Glued to the cup of an egg-shaped trinket box, this gold-coloured ring holds the lid's hinge, stop and catch spring. From its top face and the egg's axis, x to the front, the cup's edge (radius 26.8 to 29.8) lies 0.8 mm down, notched at x 26.4 to 28.3 (3.4 wide, 1.2 deep) and x 21.05 to 23.85 (31.6 wide, 0.9 deep); the lid's ring (bore radius 27.6) shuts 0.2 up, its knuckles, 5.1 apart, turn on a 1.5 mm spring pin at x -34.3, 0.5 up; a 0.7 x 31 mm wire lies crosswise at x 23.2, 1.15 down, borne over 28 mm while a tongue (x 22.8 to 25.6, 5 wide) bends it 0.75 mm inward at 4 N. At 90 degrees open, heels 10 mm over both meet a 60-degree face, from 1.8 inboard and 0.7 below the pin, with 670 N mm; 50,000 a year.

Knuckle, stop and spring seat must keep their places relative to each other, so one zinc die casting holds them all. It is drilled for the pin, tumbled, plated in gold and lacquered.

A 0.8 mm flange rests on the cup's edge, and a band of 30.0 mm inner radius leaves 0.2 mm for epoxy. At the hinge a 3 mm inner wall grips the edge from inside as well, against peeling. A key in the cup's notch sets the angle.

At the front a shelf reaches inward, with a slot 0.4 mm clear of the tongue. Under it, two posts 28 mm apart bear the wire, and two rests keep it bent by 0.1 mm so that it doesn't rattle.

The heels press about 2 mm from the pin, so the stop takes some 330 N; it is 10 mm wide and runs back into the band. A pad 0.2 mm high in front of the slot is where the lid lands, and two short lips centre it.

CAD program (build123d, mm):

```python
"""Lower rim."""

from math import radians, tan
from build123d import *

SHELL_R = 29.8
FLANGE_T = 0.8  # the rim's flange, on which each shell's edge stands
SEAM = 0.2  # between the shut flanges, so that the hinge can't hold the lid ajar
LID_WALL = 2
BOWL_WALL = 3
GLUE_GAP = 0.2
SEAT_R = SHELL_R + GLUE_GAP
BAND_R = SEAT_R + 1
BAND_H = 2.2
ROOT_R = SEAT_R + 0.3  # the arm and the stop start here, inside the band
UPPER_BORE, LOWER_BORE = (SHELL_R - wall - GLUE_GAP for wall in (LID_WALL, BOWL_WALL))  # each flange just covers its shell's edge
BAND_FALL = (0.1, 0.3)  # how far its convex face falls back at the split and at the free edge
BAND_EDGE = 0.2
DRAFT = 2  # degrees
LEAN = tan(radians(DRAFT))
BEADS = 192
BEAD_R, BEAD_END_R, BEAD_H, BEAD_PROUD = 0.5, 0.15, 1.3, 0.2  # little barrels, sunk in the band
LIP_GAP, LIP_H, LIP_ANGLE, LIP_ARC = 0.2, 1, 50, 12  # two short lips on the lower rim centre the lid
BRACE_T, BRACE_H, BRACE_ARC = 1.2, 3, 90  # at the hinge each shell's edge is glued between the band and an inner wall
PAD_L, PAD_W = 2, 10
KEY_L, KEY_W, KEY_H = 1.5, 3, 1  # a key in a notch of the bowl's edge sets the hinge over a foot
PIN_X, PIN_Z = -34.3, 0.5
KNUCKLE_R = 1.7
HINGE_W, MIDDLE_W = 12, 4.8
ARM_TOP, ARM_GAP, ARM_SLOPE = 0.3, 0.2, 20  # the middle arm: its top above the pin, its gap to the upper band, and its underside
PIN_D = 1.5
STOP_W = 10  # the near heel's corner and the stop's root show a little
STOP_X, STOP_LAND, STOP_DEPTH = 1.8, 0.2, BAND_H  # the stop's tip from the pin, its land, and its root below the split
STOP_SLOPE = 60
NECK_W = 6.4
WIRE_D = 0.7
WIRE_SPAN = 28
WIRE_X = 23.2
PRELOAD, OVERLAP = 0.45, 0.3  # the nib bends the wire so far when shut, and so much further at its crest
REST_PRELOAD = 0.1  # with the lid open, two rests keep the wire bent and quiet
POST_W, POST_H, REST_Y = 1.5, 0.8, 4.2  # posts and rests
SHELF_X = WIRE_X - WIRE_D / 2 - POST_W
TONGUE_X = 25.6
TONGUE_W = 5
TONGUE_ROUND = 0.4
SLOT_GAP = 0.4
CREST_X = WIRE_X + WIRE_D / 2 - PRELOAD - OVERLAP


def key(gap=0):
    """The lower rim's key, hanging from z = 0; with a gap, its notch."""
    with BuildPart() as block:
        with BuildSketch(), Locations((LOWER_BORE + KEY_L / 2, 0)):
            Rectangle(KEY_L + 2 * gap, KEY_W + 2 * gap)
        extrude(amount=-KEY_H - gap, taper=DRAFT)
    return block.part


def beaded_ring(bore):
    """Flange on z = 0 and band above it; the beads stop short of the hinge, and at the front of the flower that the lid's ring carries."""
    with BuildPart() as bead:
        with BuildSketch(Plane.XZ):
            with BuildLine():
                arc = ThreePointArc((-BEAD_END_R, -BEAD_H / 2), (-BEAD_R, 0), (-BEAD_END_R, BEAD_H / 2))
                Polyline(arc @ 1, (0, BEAD_H / 2), (0, -BEAD_H / 2), arc @ 0)
            make_face()
        revolve(axis=Axis.Z)
    with BuildPart() as ring:
        with BuildSketch(Plane.XZ) as section:
            with BuildLine():
                face = ThreePointArc((BAND_R - BAND_FALL[0], 0), (BAND_R, FLANGE_T), (BAND_R - BAND_FALL[1], BAND_H))
                Polyline(face @ 1, (SEAT_R + LEAN * (BAND_H - FLANGE_T), BAND_H), (SEAT_R, FLANGE_T), (bore, FLANGE_T), (bore + LEAN * FLANGE_T, 0), face @ 0)
            make_face()
            fillet(section.vertices().sort_by(Axis.X)[-2:], BAND_EDGE)
        revolve(axis=Axis.Z)
        with BuildSketch(Plane.XZ.rotated((0, 0, 180 - BRACE_ARC / 2))), Locations((bore, 0)):  # brace
            Polygon((-BRACE_T, FLANGE_T), (LEAN * FLANGE_T - BRACE_T, 0), (BRACE_T, 0), (BRACE_T, FLANGE_T), (0, FLANGE_T),
                    (-2 * LEAN * BRACE_H, FLANGE_T + BRACE_H), (LEAN * BRACE_H - BRACE_T, FLANGE_T + BRACE_H), align=None)
        revolve(axis=Axis.Z, revolution_arc=BRACE_ARC)
        places = PolarLocations(BAND_R + BEAD_PROUD - BEAD_R, BEADS, start_angle=180 / BEADS).locations
        with Locations([p * Pos(0, 0, FLANGE_T) for p in places if abs(p.position.Y) > (NECK_W if p.position.X > 0 else HINGE_W) / 2 + BEAD_R]):
            add(bead.part)
    return ring.part


def stop_face(z):
    """The point of the stop's face at this height, both measured from the pin."""
    return Vector(STOP_X + (-z - PIN_Z - STOP_LAND) / tan(radians(STOP_SLOPE)), z)


def lower_casting():
    reach, top, root = -PIN_X - LOWER_BORE, -PIN_Z, -PIN_Z - STOP_DEPTH
    with BuildPart() as arm:
        with BuildSketch(Plane.XZ), Locations((PIN_X, PIN_Z)):
            Circle(KNUCKLE_R)
            clear = -PIN_X - BAND_R - ARM_GAP
            Polygon(Vector(0, -KNUCKLE_R).rotate(Axis.Z, -ARM_SLOPE), stop_face(root), (clear, top), (clear - LEAN * (ARM_TOP - top), ARM_TOP), (0, ARM_TOP), align=None)
        extrude(amount=MIDDLE_W / 2, both=True)
        with BuildSketch(Plane.XZ), Locations((PIN_X, PIN_Z)):  # stop
            Polygon((STOP_X, top), stop_face(top - STOP_LAND), stop_face(root), (reach, root), (reach, top), align=None)
        extrude(amount=STOP_W / 2, both=True)
        Cylinder(ROOT_R, 3 * BAND_H, mode=Mode.SUBTRACT)
    with BuildPart() as shelf:
        with BuildSketch(Plane.XY.offset(-FLANGE_T)):
            Circle(SHELL_R)
            split(bisect_by=Plane.YZ.offset(SHELF_X))
        extrude(amount=FLANGE_T, taper=DRAFT)
        with BuildSketch(), Locations((CREST_X - SLOT_GAP, 0)):  # slot
            RectangleRounded(TONGUE_X - CREST_X + 2 * SLOT_GAP, TONGUE_W + 2 * SLOT_GAP, TONGUE_ROUND, align=(Align.MIN, Align.CENTER))
        extrude(amount=-FLANGE_T, taper=DRAFT, mode=Mode.SUBTRACT)
        with BuildSketch(Plane.XY.offset(-FLANGE_T)):  # posts and rests
            with Locations([(x, side * y) for x, y in ((SHELF_X, (WIRE_SPAN + POST_W) / 2), (WIRE_X + WIRE_D / 2 - REST_PRELOAD, REST_Y)) for side in (1, -1)]):
                Rectangle(POST_W, POST_W, align=(Align.MIN, Align.CENTER))
        extrude(amount=-POST_H, taper=DRAFT)
    with BuildPart() as lips:
        inner, outer = LOWER_BORE + LEAN * FLANGE_T, UPPER_BORE - LIP_GAP
        for angle in (LIP_ANGLE, -LIP_ANGLE):
            with BuildSketch(Plane.XZ.rotated((0, 0, angle - LIP_ARC / 2))):
                Polygon((inner, 0), (outer, 0), (outer - 3 * LEAN * LIP_H, LIP_H), (inner + LEAN * LIP_H, LIP_H), align=None)
            revolve(axis=Axis.Z, revolution_arc=LIP_ARC)
    with BuildPart() as rim:
        add([Rot(180, 0, 0) * beaded_ring(LOWER_BORE), arm.part, shelf.part, lips.part, Pos(0, 0, -FLANGE_T) * key()])
        with Locations((SEAT_R, 0, 0)):  # pad
            Box(PAD_L, PAD_W, SEAM, align=(Align.MAX, Align.CENTER, Align.MIN))
    return rim.part


with BuildPart() as rim:
    add(lower_casting())
    with Locations(Plane((PIN_X, MIDDLE_W / 2, PIN_Z), z_dir=(0, 1, 0))):
        Hole(PIN_D / 2, MIDDLE_W)

result = rim.part
```
